We need the pipe that leads water from a cannon's pan swivel to its tilt swivel, and carries the nozzle. Datum: the centre of the pan swivel's top face, which is level.

The tilt swivel's face is 183 mm forward, 164 mm right and 85 mm down. It looks right, so the pipe must come round to it from outside. Both faces are 146 mm across with four M8 threads on a 128 mm circle: at 45° to straight ahead on the pan, and with one 4° forward of vertical on the tilt. From each a 109.9 mm ring stands 2 mm proud, and a 3 mm O-ring needs a 2.4 mm gap beyond it.

Flow is 40 L/s at up to 10 bar. The jet pushes back with 1.6 kN along a line through the tilt axis, 60 mm left of the datum. A small aluminium bracket is welded on, 106 mm to the right. Trapped water must drain before frost. 60 a year.

The pipe has to rise, cross to the right, come down forwards and turn back in. That makes three bends of 90°, with radii of 90, 125 and 78 mm. Welded from tube it would be three bends, two flanges and a jig; as an A356 sand casting it is one piece. The big loop lies on the mould's parting, and the first bend, which leaves that plane, is formed between two outside cores.

The bore is 79 mm, so water runs at 0.04 / 0.0049 = 8.2 m/s. The outside is 93 mm. At the worst section the jet's line passes 0.37 m away: 1.6 kN × 0.37 m = 0.6 kN m, or 16 MPa. Pressure adds 6. The 7 mm wall is thus set by casting: a core that shifts a little still leaves sound metal.

Both flanges are 14 mm thick, with a 110 mm recess 4.4 mm deep for ring and O-ring. A 42 mm boss at the lower bend takes a G1/2 drain plug. On the mould's parting, in front of the bend, its hole would open 11.5 mm above the lowest point of the bore, which is beside the tilt flange, and a puddle that deep would stay to freeze. So the boss is on the underside of the pipe, and takes a loose piece of the pattern: it points straight down, 42 mm to the right of the tilt swivel's face, with its end 54 mm below the tilt axis. There it leaves about 1 mm of water. The lowest flange bolt goes in and out beneath it only while the plug is off, so the plug is fitted after the bolts.

The part in OpenSCAD (millimetres):

```openscad
/*
Gooseneck.

The solid's origin is on the tilt axis, 183 forward of the datum and 85 below it. x runs rearwards and up at 49 degrees,
y to the right, and the big loop lies in z = 0.
PAN_X to TILT_Z are places on the vehicle (x to the rear, y to the right, z up), where the datum is (-217, 0, 807).
*/

$fn = 144;
eps = 0.01;

CLEAR_M8 = 9;
G_HALF = 20.96;
G_HALF_DRILL = 19.15;
PIPE_THREAD = 14;
PAN_X = -217;
PAN_Z = 672;
TILT_X = -400;
TILT_Y = 178;
TILT_Z = 722;
NECK_D = 93;
NECK_WALL = 7;
NECK_TOP = 932;
NECK_OUT = 258;
NECK_BENDS = [90, 125, 78];
NECK_SLOPE = atan2(NECK_TOP - TILT_Z, PAN_X - TILT_X);
FLANGE_D = 146;
FLANGE_PCD = 128;
BODY_Z = [14, 122];
SPINDLE_FLANGE = [123, 135];
SWIVEL_L = 149;
INLET_CLOCK = 45 + round(NECK_SLOPE) - NECK_SLOPE;  // the inlet bolts straddle the gooseneck
SEAT_D = 110;
PILOT = 2;
FACE_GAP = 2.4;
RECESS = PILOT + FACE_GAP;

OUTLET_T = SWIVEL_L - SPINDLE_FLANGE[1];
NECK_RISE = norm([PAN_X - TILT_X, NECK_TOP - TILT_Z]);
FOOT_DROP = NECK_TOP - PAN_Z - SPINDLE_FLANGE[1];
END_Y = TILT_Y - BODY_Z[0];
UP = [sin(NECK_SLOPE), 0, cos(NECK_SLOPE)];  // the vehicle's upward direction
DRAIN_D = 42;
BEND_STEPS = 48;

// Frames on the two flange faces and the drain face, with z into the metal
module neck_foot() {
    translate([NECK_RISE, 0, 0] - FOOT_DROP * UP)
        rotate([0, NECK_SLOPE, 0])
            children();
}

module neck_end() {
    translate([0, END_Y, 0])
        rotate([-90, 0, 0])
            rotate(-INLET_CLOCK)
                children();
}

// The drain boss points straight down, beside the tilt flange, where the bore is lowest
module drain() {
    translate([0, END_Y + 42, 0] - 54 * UP)
        rotate([0, NECK_SLOPE, 0])
            children();
}

function unit(v) = v / norm(v);

// A vector square to come, carried a degrees round the bend from come to go
function turn(w, come, go, a) = w + (w * go) * ((cos(a) - 1) * go - sin(a) * come);

function ring(r, at, u, v) =
    [for (j = [0 : $fn - 1]) at + r * (cos(360 * j / $fn) * u + sin(360 * j / $fn) * v)];

// The rings round each bend from corner i on, and the last end
function bend_rings(r, corners, radii, u, v, i = 1) =
    i == len(corners) - 1 ? [ring(r, corners[i], u, v)] :
    let (
        come = unit(corners[i] - corners[i - 1]),
        go = unit(corners[i + 1] - corners[i]),
        radius = radii[i - 1]
    )
    concat(
        [for (k = [0 : BEND_STEPS])
            let (a = 90 * k / BEND_STEPS)
            ring(r, corners[i] + radius * ((sin(a) - 1) * come + (1 - cos(a)) * go),
                 turn(u, come, go, a), turn(v, come, go, a))],
        bend_rings(r, corners, radii, turn(u, come, go, 90), turn(v, come, go, 90), i + 1)
    );

// A round bar along a line of square corners, each rounded to its radius
module bent_pipe(d, corners, radii) {
    come = unit(corners[1] - corners[0]);
    u = unit(corners[2] - corners[1]);
    v = cross(come, u);
    rings = concat([ring(d / 2, corners[0], u, v)], bend_rings(d / 2, corners, radii, u, v));
    n = $fn;
    last = len(rings) - 1;
    polyhedron(
        points = [for (one = rings) for (p = one) p],
        faces = concat(
            [[for (j = [0 : n - 1]) j]],
            [for (i = [0 : last - 1]) for (j = [0 : n - 1])
                [i * n + j, (i + 1) * n + j, (i + 1) * n + (j + 1) % n]],
            [for (i = [0 : last - 1]) for (j = [0 : n - 1])
                [i * n + j, (i + 1) * n + (j + 1) % n, i * n + (j + 1) % n]],
            [[for (j = [n - 1 : -1 : 0]) last * n + j]]
        ),
        convexity = 6
    );
}

// The corners of the gooseneck's middle line, run on past both flange faces
function neck_line(past = 0) = [
    [NECK_RISE, 0, 0] - (FOOT_DROP + past) * UP,
    [NECK_RISE, 0, 0],
    [NECK_RISE, NECK_OUT, 0],
    [0, NECK_OUT, 0],
    [0, END_Y - past, 0]
];

module drill(d, depth) {
    translate([0, 0, -eps])
        cylinder(d = d, h = depth + eps);
}

module machine_flange(thick, clock) {
    drill(SEAT_D, RECESS);
    for (k = [0 : 3])
        rotate(clock + 90 * k)
            translate([FLANGE_PCD / 2, 0, 0])
                drill(CLEAR_M8, thick + eps);
}

difference() {
    union() {
        bent_pipe(NECK_D, neck_line(), NECK_BENDS);
        neck_foot() cylinder(d = FLANGE_D, h = OUTLET_T);
        neck_end() cylinder(d = FLANGE_D, h = BODY_Z[0]);
        drain() cylinder(d = DRAIN_D, h = 60);
    }
    bent_pipe(NECK_D - 2 * NECK_WALL, neck_line(1), NECK_BENDS);
    neck_foot() machine_flange(OUTLET_T, 45);
    neck_end() machine_flange(BODY_Z[0], 0);
    drain() {
        drill(G_HALF, PIPE_THREAD);  // no deeper, as the bore is near; the tap runs out into it
        drill(G_HALF_DRILL, 55);
    }
}
```
